- Holds the connection rings of a servo motor's winding on the rear end of the stator. Datum: the stack's rear face.
- Ring stack: four copper rings 1.2 mm thick, 155.8 mm bore, 159.6 mm outside, with three 1 mm trays between them, 161.2 mm outside. The lowest ring lies directly in this part.
- That ring has twelve inward forks, 4.2 mm wide, reaching in to 74.5 mm radius for the coil leads at 75.6 mm.
- Under the rings: coil-end walls 5 mm high out to 75.7 mm radius, and feet 1.5 mm high out to 79 mm.
- Around: metal frame, 165 mm bore. Behind: bracket spigot at 19 mm.
- Three leads leave side by side at the top, toward a frame window 27 mm wide.
- The stack's rim has slots 5.2 mm wide and 3 mm deep every 30°, one of them at the top. Seen from the rear, each fork lies 9° clockwise from a slot.
- At least 2.5 mm of creepage from rings to frame; class F heat.
- 3,000 a year.

The part is a ring-shaped tray that keeps live copper away from the frame. PPS with 40% glass stands the heat, and injection moulding gives shelf, wall and lugs in one shot.

The shelf's top is at 5.4 mm, so the forks pass over the 5 mm walls. Beneath it a skirt stands on the stack outside the coil-end feet. The outer wall is 1.2 mm thick at its foot and 0.9 at its top, and rises to 15.5 mm, 2.3 above the last ring. A surface path from that ring to the frame must cross the gap, climb the wall and cross its top, 4.6 mm in all. The wall ends 3.5 mm short of the bracket.

A lip 1.2 mm high centres the lowest ring and is broken at each fork. Three lugs in the stack's slots clock the part. At the top the wall is cut down to 12 mm over a width of 23 for the leads; the last ring is still 2.7 mm from the frame there.

The model, in CadQuery:

```python
"""Ring carrier. The star ring's tray, with a wall between all rings and the frame. Three lugs clock it in the stack's lock slots. It ends 3.5 short of the bracket's spigot."""

import math
import cadquery as cq

DRAFT = 1
CORE_DRAFT = 2
SLOTS = 12
SLOT_PITCH = 360 / SLOTS
LOCK_W = 5.2
PEG_L = 3
WIRE_PITCH = 1.28
WIRE_LAYERS = 4
WIRE_X = 71.7
WIRE_Y = 8
JOG_R = 1.5
JOG_ANGLE = 75
JOG_STRAIGHT = 0.8
JOG = 2 * JOG_R * (1 - math.cos(math.radians(JOG_ANGLE))) + JOG_STRAIGHT * math.sin(math.radians(JOG_ANGLE))
CARRIER_D, CARRIER_H, CARRIER_WALL, CARRIER_FLOOR, CARRIER_SHELF = 164.6, 15.5, 1.2, 5.4, 2.2
CARRIER_DRAFT, CARRIER_NOTCH_W = 0.7, 23
TRAY_BORE = 153.2
TRAY_FLOOR = 1
TRAY_LIP = 1.2
TRAY_NOTCH_PLAY = 0.6
RING_T = 1.2
RING_Z = [CARRIER_FLOOR + k * (RING_T + TRAY_FLOOR) for k in range(4)]  # the star ring, then the three phases
FORK_W = 4.2


def lean(height, degrees):
    return height * math.tan(math.radians(degrees))


STAR_LEAD = (WIRE_X + JOG, -WIRE_Y - WIRE_PITCH * (WIRE_LAYERS - 1))


def tray_lip(z, lead, count):
    """The lip that centres a bus ring, broken where its forks pass."""
    plane = cq.Workplane("XY", origin=(0, 0, z))
    angle = math.degrees(math.atan2(lead[1], lead[0]))
    notches = (
        plane.polarArray(TRAY_BORE / 2, angle, 360, count)
        .rect(4 * TRAY_LIP, FORK_W + TRAY_NOTCH_PLAY)
        .extrude(RING_T)
    )
    return plane.circle(TRAY_BORE / 2 + TRAY_LIP).circle(TRAY_BORE / 2).extrude(RING_T).cut(notches)


out, wall, under = CARRIER_D / 2, CARRIER_D / 2 - CARRIER_WALL, CARRIER_FLOOR - CARRIER_SHELF
low, high = lean(under, DRAFT), lean(CARRIER_H - under, CARRIER_DRAFT)

points = [
    (wall - 0.3 + low, 0),
    (out - low, 0),
    (out, under),
    (out - high, CARRIER_H),
    (wall + high, CARRIER_H),
    (wall, CARRIER_FLOOR),
    (TRAY_BORE / 2, CARRIER_FLOOR),
    (TRAY_BORE / 2 - 0.05, under),
    (wall - 0.3, under),
]
section = (
    cq.Sketch()
    .polygon(points + points[:1])
    .vertices(
        cq.selectors.NearestToPointSelector((wall, CARRIER_FLOOR, 0))
        + cq.selectors.NearestToPointSelector((wall - 0.3, under, 0))
    )
    .fillet(0.6)
)

lugs = (
    cq.Workplane("XY")
    .polarArray(out - 0.75, SLOT_PITCH, 360, 3)
    .rect(CARRIER_WALL, LOCK_W - 0.3)
    .extrude(-PEG_L, taper=DRAFT)
)
notch = (
    cq.Workplane("XY", origin=(0, 0, CARRIER_H))
    .center(0, out)
    .rect(CARRIER_NOTCH_W, CARRIER_NOTCH_W / 2)
    .extrude(RING_Z[-1] - CARRIER_H, taper=CORE_DRAFT)
)

carrier = (
    cq.Workplane("XZ")
    .placeSketch(section)
    .revolve(360, (0, 0, 0), (0, 1, 0))
    .union(tray_lip(CARRIER_FLOOR, STAR_LEAD, SLOTS))
    .union(lugs)
    .cut(notch)
)

result = carrier
```
